A toy puppy needs a right ear that hangs beside its ball head, which is 48.7 mm in radius.

The head offers a pad, 10.4 mm square, 48.3 mm out from the middle plane along the head's seam; on each side of the seam it falls away by 3°. Through it runs a 6.2 mm square hole, whose sides lean 30° forward of upright, to an inner face at 43.2 mm, which only the rear half has. The hole is split along the head's seam, so the ear can be laid in before the head closes. The inner face can be reached until then.

Take the hole's axis as datum. The ear may reach 30 mm up, 45 mm down and 28 mm to front and rear, and 72 mm out from the middle plane. A child pulls its lower tip down with 90 N or outward with 30 N. It must not turn or come off. Indoors; 100,000 a year.

The outward pull settles the fixing. At a tip 40 mm below the hole, 30 N makes 1.2 N m. A 6 mm square peg alone would see about 46 MPa at its corners, above what ABS bears. So a post with an 8.6 mm seat bears on the pad outside, and a 9 mm washer under a 2.6 mm screw bears inside. Along the seam, which leans 30° with the hole, they take 1.04 N m as a couple of about 120 N and roughly halve that part of the bending in the peg. Across the seam the pad falls away and the washer has no inner face in front, so the peg takes the other 0.6 N m alone. It also stops the ear turning.

With an 8 mm screw, whose full thread ends 0.3 mm short of the peg's root, the peg's corners would still see about 38 MPa, 34 from bending and 4 from the washer's pull. ABS yields at some 40: too little in hand for a peg with a sharp root. So the screw is 12 mm long. Its steel passes the root by 5.8 mm and takes about a third of the bending, which leaves the corners about 23 + 4 = 27 MPa, a third below yield; the pilot hole is deep enough.

The peg stands 0.3 mm past the inner face. The screw tightens the washer on the peg, not on the head, so the ear still slides into the seam.

The ear is a domed ABS moulding, 41 by 66 mm and 2 mm thick, and it reaches 65 mm from the middle plane. Two 1.2 mm gussets run up and down from the post, in line with the bending.

CAD program (build123d, mm):

```python
"""Ear right, in the dog's side view: X forward, Y up, Z out from the middle plane. The hole's axis stands at X 114.8, Y 132.4."""

import math
from collections import namedtuple
from functools import cache
from itertools import accumulate
from build123d import *

RIGHT = 1
CORE_DRAFT = 0.6
WALL = 2
RIB = 1.2
END_PLAY = 0.3
LEAD_IN = 0.4
GROOVE_W, GROOVE_DEPTH = 0.8, 0.4  # panel lines
FAR = 70  # beyond every shell
Screw = namedtuple("Screw", "d length head high pilot boss")
EAR_SCREW = Screw(2.6, 12, 4.9, 2.2, 2, 5.4)  # long enough to stiffen the peg's root
HEAD_CENTRE = (108.8, 122)
HEAD_TILT = 30
EAR = [(111, 92), (118, 94.5), (124, 101), (129.5, 113), (131.5, 129), (128, 145), (120.5, 155), (112, 158), (103, 154), (94.5, 143),
       (90.5, 127), (95.5, 107), (104, 95)]
EAR_DOME = [(128, 83), (138, 102), (140, 122), (137, 143), (127, 158), (112, 163), (96, 158), (85, 143), (82, 122), (84, 102), (94, 83), (111, 75)]
EAR_BASE, EAR_RISE, EAR_CROWN = 34, 31, ((111, 124), (0.02, 0.02))
EAR_LINE = [(92, 145), (103, 142.6), (112, 142.2), (121, 142.5), (131, 144.5)]
EAR_APEX = (111, 124, 15)  # where the walls of its rim meet
EAR_PEG_Y, EAR_PEG, EAR_POST_D, EAR_SEAT, EAR_INNER_SEAT = 12, 6, 8.6, 48.3, 43.2  # its peg lies in the head's seam
EAR_GUSSET = 14
EAR_PEG_END = EAR_INNER_SEAT - END_PLAY
HEAD = Plane((*HEAD_CENTRE, 0), (0, 0, -1), (math.cos(math.radians(HEAD_TILT)), -math.sin(math.radians(HEAD_TILT)), 0))  # in the side view


def polar(origin, radius, angle):
    return origin[0] + radius * math.cos(math.radians(angle)), origin[1] + radius * math.sin(math.radians(angle))


def way_to(a, b):
    return math.degrees(math.atan2(b[1] - a[1], b[0] - a[0]))


def slope(angle):
    return math.tan(math.radians(angle))


def inset(points, by):
    """A closed, anticlockwise row of points, moved inward; by is one size, or one for each point."""
    out = []
    for k, p in enumerate(points):
        before, here, after = (Vector(*q[:2]) for q in (points[k - 1], p, points[(k + 1) % len(points)]))
        way = ((here - before).normalized() + (after - here).normalized()) / 2
        size = (by[k] if isinstance(by, list) else by) / max(way.length, 0.5) / way.length
        out.append((here.X - way.Y * size, here.Y + way.X * size))
    return out


def chords(points):
    return [0, *accumulate(math.dist(a[:2], b[:2]) for a, b in zip(points, [*points[1:], points[0]]))]


def cornered(points):
    return [[p] for p in points]


def contour(shape, by, level, plane=Plane.XY):
    """A closed wire. shape: the points of one smooth curve, or runs of points that meet at corners."""
    smooth = not isinstance(shape[0], list)
    flat = shape if smooth else [p for run in shape for p in run]
    points, along = [plane.from_local_coords((*p, level)) for p in inset(flat, by)], chords(flat)
    if smooth:
        return Wire([Edge.make_spline(points, periodic=True, parameters=along)])
    starts, points = [0, *accumulate(map(len, shape))], [*points, points[0]]
    return Wire([Edge.make_line(*points[a:b + 1]) if b - a == 1 else Edge.make_spline(points[a:b + 1], parameters=along[a:b + 1])
                 for a, b in zip(starts, starts[1:])])


def prism(shape, *levels, plane=Plane.XY):
    """A solid through levels of (height, inset of the outline)."""
    return Solid.make_loft([contour(shape, by, level, plane) for level, by in levels], ruled=True)


def drafted(shape, start, end, draft=CORE_DRAFT, by=0.0, plane=Plane.XY):
    """An outline, true at level start, that widens by its draft toward level end; a negative draft narrows it."""
    return prism(shape, (start, by), (end, by - abs(end - start) * slope(draft)), plane=plane)


def web(a, b, thick, start, end, draft=CORE_DRAFT):
    way = way_to(a, b)
    return drafted(cornered([polar(a, thick / 2, way - 90), polar(b, thick / 2, way - 90), polar(b, thick / 2, way + 90),
                             polar(a, thick / 2, way + 90)]), start, end, draft)


def peg(at, d, start, end, draft=CORE_DRAFT, plane=Plane.XY):
    """Round, d across at level start, and widening by its draft toward level end."""
    base = Plane(plane.from_local_coords((*at, start)), plane.x_dir * 0.8 + plane.y_dir * 0.6, plane.z_dir * (1 if end > start else -1))
    high = abs(end - start)
    return Solid.make_cone(d / 2, d / 2 + high * slope(draft), high, base) if draft else Solid.make_cylinder(d / 2, high, base)


def stub(at, d, tip, root, draft=0.5):
    """A drafted round, d across behind the lead-in at its tip."""
    neck = tip + math.copysign(LEAD_IN, root - tip)
    return peg(at, d, neck, root, draft).fuse(peg(at, d, neck, tip, -45))


def pilot(at, screw, start, end, plane=Plane.XY):
    return peg(at, screw.pilot + 0.1, start, end, -CORE_DRAFT, plane)


def panel_lines(paths, under, floor=-1):
    """The steel that sinks panel lines into a skin, down to the body under it and no lower than floor."""
    strips = []
    for path in paths:
        ways = [way_to(path[max(k - 1, 0)], path[min(k + 1, len(path) - 1)]) for k in range(len(path))]
        out, back = ([polar(p, GROOVE_W / 2, way + turn) for p, way in zip(path, ways)] for turn in (-90, 90))
        strips += drafted([out[:-1], out[-1:], back[:0:-1], back[:1]], floor, FAR, 0.1).cut(under).solids()
    return strips


def handed(part, side):
    return part if side == RIGHT else part.mirror(Plane.XY)


def pillow(outline, flat, half, base=0, past=False):
    """Half of a rounded body: quarter ellipses rise from its outline to its flat. past carries it a little beyond the seam."""
    first, last, wires = math.radians(4), math.radians(86), []
    for t in map(math.radians, [*([0] if past else []), 4, 11, 20, 31, 43, 55, 67, 77, 86]):
        share, rise = math.cos(t) / math.cos(first), (math.sin(t) - math.sin(first)) / (math.sin(last) - math.sin(first))
        points = [Vector(f[0] + (p[0] - f[0]) * share, f[1] + (p[1] - f[1]) * share, base + half * rise) for p, f in zip(outline, flat)]
        wires.append(Wire([Edge.make_spline(points, periodic=True, parameters=chords(flat))]))
    return Solid.make_loft(wires)


def on_skin(skin, points, plane=Plane.XY):
    """Points of a plane, carried along its normal out to a skin."""
    rays = [Axis(plane.from_local_coords((*at, 0)), plane.z_dir) for at in points]
    return [max((hit for hit, _ in skin.find_intersection_points(ray)), key=plane.z_dir.dot) for ray in rays]


def flare(rim, apex, more, start, end):
    """A cone from its apex through an anticlockwise rim that is widened by more, between two levels."""
    apex, steps = Vector(apex), [0, *accumulate((b - a).length for a, b in zip(rim, [*rim[1:], rim[0]]))]
    rays = [p - apex + (rim[(k + 1) % len(rim)] - rim[k - 1]).cross(p - apex).normalized() * more for k, p in enumerate(rim)]
    loops = [Edge.make_spline([apex + ray * ((z - apex.Z) / ray.Z) for ray in rays], periodic=True, parameters=steps) for z in (start, end)]
    return Solid.make_loft([Wire([loop.trim(k / 8, (k + 1) / 8) for k in range(8)]) for loop in loops], ruled=True)


def flat_of(outline, middle, share):
    return [(middle[0] + (p[0] - middle[0]) * share[0], middle[1] + (p[1] - middle[1]) * share[1]) for p in outline]


@cache
def ear_skin(under=0.0):
    return pillow(inset(EAR_DOME, under), flat_of(EAR_DOME, *EAR_CROWN), EAR_RISE - under, EAR_BASE, past=under != 0)


def inlay(outside, reach):
    """A piece that is cut out of a skin: reach is all that the mould's core leaves free."""
    with BuildPart() as piece:
        add(outside)
        add(reach, mode=Mode.INTERSECT)
    return piece.part


EAR_POST = tuple(HEAD.from_local_coords((0, EAR_PEG_Y, 0)))[:2]


@cache
def ear_bodies():
    square = cornered([polar(EAR_POST, EAR_PEG / math.sqrt(2), 45 - HEAD_TILT + 90 * k) for k in range(4)])
    with BuildPart() as post:
        add(web(polar(EAR_POST, EAR_GUSSET, 90), polar(EAR_POST, EAR_GUSSET, 270), RIB, EAR_SEAT, FAR)
            & peg(EAR_POST, EAR_POST_D - 2, EAR_SEAT + 2, FAR, 40))  # two gussets
        add([stub(EAR_POST, EAR_POST_D + 2 * LEAD_IN, EAR_SEAT, FAR), drafted(square, EAR_PEG_END, EAR_SEAT)])
        add(pilot(EAR_POST, EAR_SCREW, EAR_PEG_END - 1, FAR), mode=Mode.SUBTRACT)
    rim = on_skin(ear_skin(), EAR)
    outside = ear_skin() - (Part(panel_lines([EAR_LINE], ear_skin(GROOVE_DEPTH))) & flare(rim, EAR_APEX, 0.1, 40, 68))  # the line stops at the rim
    return outside, flare(rim, EAR_APEX, 0, 40, 68) - (ear_skin(WALL) - post.part)


@cache
def ear(side):
    return inlay(*ear_bodies()) if side == RIGHT else handed(ear(RIGHT), side)


result = ear(RIGHT)
```
